Two identical plates, one above the other, hold the ball joints of a robot's steering links between their ends. Design that plate; at two per bike we need 400 a year.

Datum: the steering axis. The lower plate fits round a hub barrel 9 mm across, under a flange 20 mm across and 2 mm thick with four M2 holes on a 15 mm circle, one of them straight ahead. The upper plate lies 4 mm above the lower.

The balls are 4 mm high, on M2 × 12 screws that pass through both plates and a 1.6 mm nut. They sit 19.5 mm to each side of the axis and 7 mm ahead of it. The links run rearward from them to a crossbar on the servo, which carries its balls at the same places about the servo's axis. The arm swings 30° each way.

The servo can stall at 0.18 N m, and one link may have to carry it all. The bike falls over often.

At full swing the lever of one link shrinks to 19.5 cos 30° − 7 sin 30° = 13.4 mm. That link alone then carries 0.18 / 0.0134 = 13.4 N, so a plastic plate is enough. It is printed flat and solid in PLA; the layers then lie in the plane in which the links pull.

The thickness follows from the screw: 3 + 4 + 3 mm and the 1.6 mm nut make 11.6 mm of its 12 mm.

The plate reaches 3.2 mm beyond each ball's axis to the side, 4.2 mm to the rear and 5 mm to the front. From the ends its rear edge runs in a shallow V to the middle, where a disc of 21.5 mm backs the hub's flange. That keeps material away from the links as the arm swings.

The centre hole is 9.3 mm, for an easy fit on the barrel. The ball screws get 2.2 mm holes, closer than the 2.4 mm round the hub, since they place the balls. Once tight, the screws leave no play in either.

The model, in CadQuery:

```python
"""Steering arm. One of the two plates that hold the link balls between their ends."""

import cadquery as cq

M2_CLEAR = 2.4
ARM_T = 3
ARM_DISC_D = 21.5
ARM_FRONT = 12
ARM_END = 3.2
STEER_HUB_D = 9
STEER_PCD = 15
PIN_X, PIN_AHEAD = 19.5, 7  # arm and crossbar carry their pins alike, so that the two links form a parallelogram
PITCH = 2.54


def row(centre, count, along, pitch=PITCH):
    """Places of a row of pins, along "x" or "y"."""
    steps = [(k - (count - 1) / 2) * pitch for k in range(count)]
    return [(centre[0] + s, centre[1]) if along == "x" else (centre[0], centre[1] + s) for s in steps]


front, end = -ARM_FRONT, PIN_X + ARM_END
arm = (
    cq.Workplane("XY")
    .polyline([(-end, front), (end, front), (end, ARM_END - PIN_AHEAD), (0, ARM_END), (-end, ARM_END - PIN_AHEAD)])
    .close()
    .extrude(ARM_T)
    .edges("|Z")
    .filter(lambda e: abs(e.Center().x) > PIN_X)
    .fillet(1.5)
    .union(cq.Workplane("XY").circle(ARM_DISC_D / 2).extrude(ARM_T))
)
arm = (
    arm.faces(">Z")
    .workplane(origin=(0, 0, ARM_T))
    .tag("top")
    .hole(STEER_HUB_D + 0.3)
    .workplaneFromTagged("top")
    .polarArray(STEER_PCD / 2, 0, 360, 4)
    .hole(M2_CLEAR)
    .workplaneFromTagged("top")
    .pushPoints(row((0, -PIN_AHEAD), 2, "x", 2 * PIN_X))
    .hole(2.2)
)

result = arm
```
